This part carries a tugger AGV's sprung, swivelling drive unit between side plates 410.5 mm apart, with a cross wall 195 mm behind the swivel axis. From that axis, x runs sideways and y rearward. The side plates are 4.76 mm thick, with slots for 20 mm tabs at y −40 and 165. A sleeve's 125 mm flange lies on top, with six M5 screws on a 110 mm circle. A 95 mm spring rises through to it and pushes up with at most 680 N. An M10 guide post stands at (−62, −44). The lift motor's stand, with M6 screws at x ±72, y 49 and 65, presses down up to 914 N; the motor fills x −37 to 150, y 88 to 144, and hangs 21 mm below the top face. Two drivers take M4 screws at x ±100 and ±150, y −44 and 64. Cable clips take M4 at (±157, −61), and a 14 mm grommet sits at (−110, 92). Indoor use; 200 a year.

Everything here mounts from above on one level, so a flat plate does the job: 6.35 mm S235, laser cut, tapped in the flat and welded in. That thickness gives the M6 screws a full diameter of thread.

A 98 mm hole passes the spring with 1.5 mm all round. The motor sinks through a 194 × 62 mm window with 3 to 4 mm of clearance. Both openings cross the centre line. The strips beside the spring hole are 57 mm wide together; resting on the side plates alone, they see 680 × 410 / 4 = 70 N m over 383 mm³, about 182 MPa. That is under S235's yield, and the rear strip and the weld to the cross wall relieve them. During a lift, the motor's 914 N largely cancels the spring's push. Two 20 mm tabs on each side locate the plate in the side plates.

The part in CadQuery (millimetres):

```python
"""Bridge. The swivel axis stands at x = 0, y = 510; z = 0 is the underside."""

import math
import cadquery as cq

T_FRAME = 4.76
T_PLATE = 6.35
TAB = 20
HALF = 210
INNER = HALF - T_FRAME
SWIVEL_Y = 510
PIN_WALL_Y = 705
LOOM_X = 178
SMALL_HOLE = 14
BRIDGE_TABS = (470, 675)
SLEEVE_PCD = 110
BRIDGE_HOLE = 98
BRIDGE_Y = 440
POST = (-62, -44)
WORM_HALF = 35
LIFT_UNIT = (56, 52, 115)
LIFT_FACE_Y = SWIVEL_Y + 88
STAND_SCREW_X = 72
STAND_SCREW_Y = (23, 39)
LIFT_WINDOW = (-WORM_HALF - 5, WORM_HALF + LIFT_UNIT[2] + 4, LIFT_FACE_Y - 3, LIFT_FACE_Y + LIFT_UNIT[0] + 3)  # worm and motor sink through the bridge
DRIVER_X = 125
DRIVER_Y = 520
DRIVER_HOLES = (50, 108)
POT_HOLE = (-110, SWIVEL_Y + 92)
LOOM_CLIP_Y = BRIDGE_Y + 9
LOOM_CLIP_ARM = 21
BOTH = (-1, 1)


def grid(w, h, x=0, y=0):
    return [(x + i * w / 2, y + j * h / 2) for i in BOTH for j in BOTH]


def ring(pcd, count, start=0, x=0, y=0):
    turns = [math.radians(start + 360 * k / count) for k in range(count)]
    return [(x + pcd / 2 * math.cos(a), y + pcd / 2 * math.sin(a)) for a in turns]


SLEEVE_SCREWS = ring(SLEEVE_PCD, 6, y=SWIVEL_Y)
WORM_FOOT_SCREWS = [(s * STAND_SCREW_X, LIFT_FACE_Y - y) for s in BOTH for y in STAND_SCREW_Y]
DRIVER_SCREWS = [p for s in BOTH for p in grid(*DRIVER_HOLES, s * DRIVER_X, DRIVER_Y)]
CLIP_SCREWS = [(s * (LOOM_X - LOOM_CLIP_ARM), LOOM_CLIP_Y) for s in BOTH]

plate = (
    cq.Workplane("XY")
    .moveTo(0, (BRIDGE_Y + PIN_WALL_Y) / 2)
    .rect(2 * INNER, PIN_WALL_Y - BRIDGE_Y)
    .pushPoints([(0, SWIVEL_Y)]).circle(BRIDGE_HOLE / 2)
    .pushPoints(SLEEVE_SCREWS).circle(5 / 2)
    .pushPoints([(POST[0], SWIVEL_Y + POST[1])]).circle(10 / 2)
    .pushPoints(WORM_FOOT_SCREWS).circle(6 / 2)
    .pushPoints(DRIVER_SCREWS + CLIP_SCREWS).circle(4 / 2)
    .pushPoints([POT_HOLE]).circle(SMALL_HOLE / 2)
    .extrude(T_PLATE)
)

x0, x1, y0, y1 = LIFT_WINDOW
window = (
    cq.Workplane("XY")
    .moveTo((x0 + x1) / 2, (y0 + y1) / 2)
    .rect(x1 - x0, y1 - y0)
    .extrude(T_PLATE)
    .edges("|Z")
    .fillet(8)
)

# Tabs through the side plates
tabs = (
    cq.Workplane("XY")
    .pushPoints([(s * (INNER + T_FRAME / 2), y) for s in BOTH for y in BRIDGE_TABS])
    .rect(T_FRAME, TAB)
    .extrude(T_PLATE)
)

result = plate.cut(window).union(tabs)
```
